The battery on a leg brace is opened only for service. Its lid closes the case and shows the charge; 200 a year.

Datum: centre of the case's seat; x across, z up, heights outward (mm).
- Seat: a recess 52.6 × 80.6, 1 deep, corners 2.8.
- Screw posts at (±23, 37) for 2.2 × 9.5 thread-forming screws.
- At the lower end no screw fits. The case wall has a slot there, x 6.1 to 14.9, from 1.6 to 4 below the seat and 2 deep.
- USB-C plug, 12.8 × 6.7 opening, enters from below at x −10, centred 0.75 above the seat; its socket reaches 2.3. A rubber flap on the case closes the opening; its plug ends 0.5 short of the lid.
- Test key at (−1, −22): 3.9 stem, 7 flange.
- Four light pipes, 2 across and 4 long, at x 7, z −1 to 11.

It meets rain, sweat and knocks against furniture.

Screws fit only at the top, so the bottom must hook. I give the lid a toe, 8 mm wide, that slips into the case's slot as the lid is tilted in. Two screws then close the upper end, their heads sunk in 2.2 mm counterbores. These are 4.8 mm wide, and at (±23, 37) would break out through the chamfer of the outer edge and leave only 0.6 mm of wall below it. I therefore set the screws 1 mm further in both ways, at (±22, 36), where the counterbores end 0.2 mm inside the chamfered face and leave 1.6 mm of wall below the chamfer. The case's designer is asked to move the holes in the two posts by the same 1 mm.

The lid is 52 × 80 mm, 0.3 mm clear all round, and 5 mm deep. Its face is 1.8 mm thick, so the inside lies 3.2 mm above the seat and clears the USB socket by 0.9 mm. The walls are 2 mm, and the outer edge has a 1.4 mm chamfer against knocks.

The face has a 4.5 mm hole for the key, whose flange stays behind it, and four 2.1 mm holes for the light pipes. The lower wall is cut for the plug. A small notch in the top edge, 4 mm wide and 1.1 mm deep, takes a 3 mm blade. Open to the face, it would give the blade nothing to lift, so it lies 1 to 2.5 mm above the seat: the blade rests on the case's rim and lifts the edge above it.

Rain and sweat have three ways in: the bare joint, the 0.3 mm round the key's stem, and the plug opening, where the flap's plug stops 0.5 mm short of the lid. I close the joint with a thin bead of neutral silicone on the seat, run inside the two screws and up to the plug opening from both sides, and renewed at each service. A domed rubber boot, 12 mm across, is bonded to the face over the key, and the light pipes are glued into their holes. The flap's designer is asked for a plug 2 mm longer and 0.2 mm oversize all round, so that it enters the lid by 1.5 mm and fills its opening; with the shorter plug, rain still gets in there. The flap is opened before the lid is lifted.

PA12 powder printing makes toe, counterbores and cut-outs in one piece, without a mould.

The part in CadQuery (millimetres):

```python
"""Battery lid.

x and z run from the seat's centre; y = 0 is the case's back, outward is -y, and the seat lies at y = -14.
A bead of neutral silicone on the seat seals the joint, and a boot bonded to the face covers the key.
"""

import cadquery as cq

CASE = (57, 87, 15)
LID = (52, 80, 5)
LID_WALL = 2
LID_TOP = 1.8
LID_Y = 1 - CASE[2]
LID_SCREWS = ((-22, 36), (22, 36))  # so far in that their counterbores clear the edge's chamfer
LID_NOTCH, LID_NOTCH_X = (4, 1.5, 1.1), 4.5  # in the lid's top edge, to lift it by with a blade on the case's rim
LID_HOOK_X = 6.5, 14.5
CHARGER_Y = -12.2
CHARGER_T = 1
TEST_HOLE = (-1, -22)
GAUGE_X = 7
GAUGE_Z = (-1, 3, 7, 11)
USB_X = -10
CLEARANCE = {2.2: 2.6, 2.5: 2.9, 3: 3.4, 4: 4.5, 5: 5.5}


def battery_room():
    x, z = LID[0] / 2 - LID_WALL, LID[1] / 2 - LID_WALL
    corners = [(x, -z), (x, z - 5.5), (x - 5.5, z - 5.5), (x - 5.5, z)]
    return (
        cq.Workplane("XZ", origin=(0, LID_Y, 0))
        .polyline(corners + [(-u, v) for u, v in reversed(corners)])
        .close()
        .extrude(LID[2] - LID_TOP)
        .edges("|Y and <Z")
        .fillet(1)
        .edges("|Y")
        .edges(cq.selectors.BoxSelector((-x + 5, -50, z - 6), (x - 5, 0, z - 5)))
        .fillet(2)
    )


def usb_plug():
    """Room for a USB-C plug's body, 12.35 x 6.5."""
    return (
        cq.Workplane("XY", origin=(USB_X, CHARGER_Y - CHARGER_T - 1.55, -50))
        .rect(12.8, 6.7)
        .extrude(50 + LID_WALL - LID[1] / 2 + 0.1)
        .edges("|Z")
        .fillet(2)
    )


face = LID_Y - LID[2]
lid = (
    cq.Workplane("XZ", origin=(0, LID_Y, 0))
    .rect(*LID[:2])
    .extrude(LID[2])
    .edges("|Y")
    .fillet(2.5)
    .faces("<Y")
    .edges()
    .chamfer(1.4)
    .cut(battery_room())
)

# a toe that hooks under the case's rim, at the far end from the screws
toe = (
    cq.Workplane("YZ", origin=(LID_HOOK_X[0], LID_Y, LID_WALL - LID[1] / 2))
    .polyline([(-4, -1), (-0.5, -1), (-0.5, 0.3), (1.75, 0.3), (1.9, -1.4), (3, -1.4), (3.5, 2), (-4, 2)])
    .close()
    .extrude(LID_HOOK_X[1] - LID_HOOK_X[0])
)

notch = (
    cq.Workplane("XZ", origin=(LID_NOTCH_X, -CASE[2], LID[1] / 2))
    .rect(LID_NOTCH[0], 2 * LID_NOTCH[2])
    .extrude(LID_NOTCH[1])
    .edges("|Y")
    .fillet(0.9)
)

lid = (
    lid.union(toe)
    .copyWorkplane(cq.Workplane("XZ", origin=(0, face, 0)))
    .pushPoints(LID_SCREWS)
    .cboreHole(CLEARANCE[2.2], 4.8, 2.2)
    .cut(notch)
    .pushPoints([TEST_HOLE])
    .hole(4.5)
    .pushPoints([(GAUGE_X, z) for z in GAUGE_Z])
    .hole(2.1)
    .cut(usb_plug())
)

result = lid
```
